In an air regulator this part passes the diaphragm's push down to the valve's poppet, and its upper end closes a relief hole in the diaphragm's centre. Measured from the port axis, it is pressed into a Ø3 hole in the poppet that runs from 10.8 to 17 mm below, passes up through the valve's Ø12 throat and a Ø3.2 guide hole that ends 11.5 mm above, and meets a 45° hollow cone whose Ø1.8 relief hole begins 21.5 mm above. It moves 2 mm under at most 62 N (32 N of spring, 20 N of air pressure and 10 N of seal drag) in moist air at −5 to 60 °C; the yearly need is 60,000.

A plain Ø3 pin is enough: 62 N on 7.1 mm² is 9 MPa. It also takes only 7.1 of the throat's 113 mm², so it costs the air 6% of that area.

The upper end is a 45° cone, 0.6 mm high, that narrows to Ø1.8. It lies flat in the hollow cone and covers the relief hole. When the diaphragm rises further than the shut valve can follow, the two part and air escapes.

The foot is knurled to Ø3.08, which grips in the Ø3 hole without glue or thread. Its first 0.5 mm is tapered to start it straight. The pin is pressed in until it touches the bottom of the hole, so its length of 38.5 mm sets the height of the tip.

No section is undercut, so it can be cut from wire and pointed on a cold header, and only the knurl is added. Stainless 304 keeps rust out of the guide hole, where the pin has 0.1 mm of play all round.

The model, in CadQuery:

```python
"""Stem."""

import cadquery as cq

HUB_TOP = -10.8
STEM_R, KNURL_R, STEM_FOOT, STEM_TIP = 1.5, 1.54, -17, 21.5  # the knurl is drawn plain over its crests

STEM = [(0, STEM_FOOT), (STEM_R - 0.2, STEM_FOOT), (KNURL_R, STEM_FOOT + 0.5), (KNURL_R, HUB_TOP), (STEM_R, HUB_TOP + 0.2),
        (STEM_R, STEM_TIP - 0.6), (0.9, STEM_TIP), (0, STEM_TIP)]

result = cq.Workplane("XZ").polyline(STEM).close().revolve(360, (0, 0), (0, 1))
```
